Two ball bearings carry a robot's wheel axle in one straight seat. A ring between them has to pass the clamping force from one inner ring to the other.

- Bearings: 15 × 28 × 7 mm; their inner rings are 19.2 mm across on the outside, and their seals lie 0.3 mm below the rings' faces.
- The seat is 28 mm across and 22 mm deep, between a ledge and a flat wall. Bearings and ring together must leave 0.1 to 0.3 mm free, so that the outer rings are never squeezed.
- The axle journal is 14.98 mm, with a 1 mm chamfer in front. It is pushed through last, when nobody can see or reach the ring, so the ring must already lie in the middle.
- It turns with the axle and may touch nothing that stands still in service.
- An M8 nut gives the clamping force.
- 40 a year.

The length follows from the seat: 22 − 2 × 7 = 8 mm, less 0.2 mm of freedom, gives 7.8 mm. I turn and part the ring from 6061 bar and then face it to length, since its two end faces set how true the bearings sit.

The ends are 19 mm across, just under the inner rings' 19.2 mm, so they press on those rings alone. A plain ring of that size would drop to the bottom of the 28 mm seat and block the axle. The middle therefore has a collar of 27 mm, which keeps the ring within about 0.5 mm of centre. The collar stops 1 mm short of each end and so stays off the seals and outer rings.

The bore is 15.5 mm, so the chamfered journal finds its way in. This play lets the ring sit up to 0.26 mm off centre, where its ends reach 0.16 mm past the inner rings; the seals there lie 0.3 mm deeper, so the ends stay clear of them. Once the nut is tight, the ring turns with at least 0.2 mm of air round its collar.

CAD program (build123d, mm):

```python
"""Bearing spacer. Its collar keeps it in the middle of the seat until the axle is in."""

from build123d import *

SHOULDER_D = 19
SPACER_D, SPACER_BORE, SPACER_L, SPACER_STEP = 27, 15.5, 7.8, 1


def boss(point, way, d, length, mode=Mode.ADD):
    with Locations(Plane(point, z_dir=way)):
        Cylinder(d / 2, length, align=(Align.CENTER, Align.CENTER, Align.MIN), mode=mode)


def bore(point, way, d, length):
    boss(point, way, d, length, Mode.SUBTRACT)


UP = (0, 0, 1)

with BuildPart() as part:
    boss((0, 0, 0), UP, SHOULDER_D, SPACER_L)
    boss((0, 0, SPACER_STEP), UP, SPACER_D, SPACER_L - 2 * SPACER_STEP)
    bore((0, 0, 0), UP, SPACER_BORE, SPACER_L)

result = part.part
```
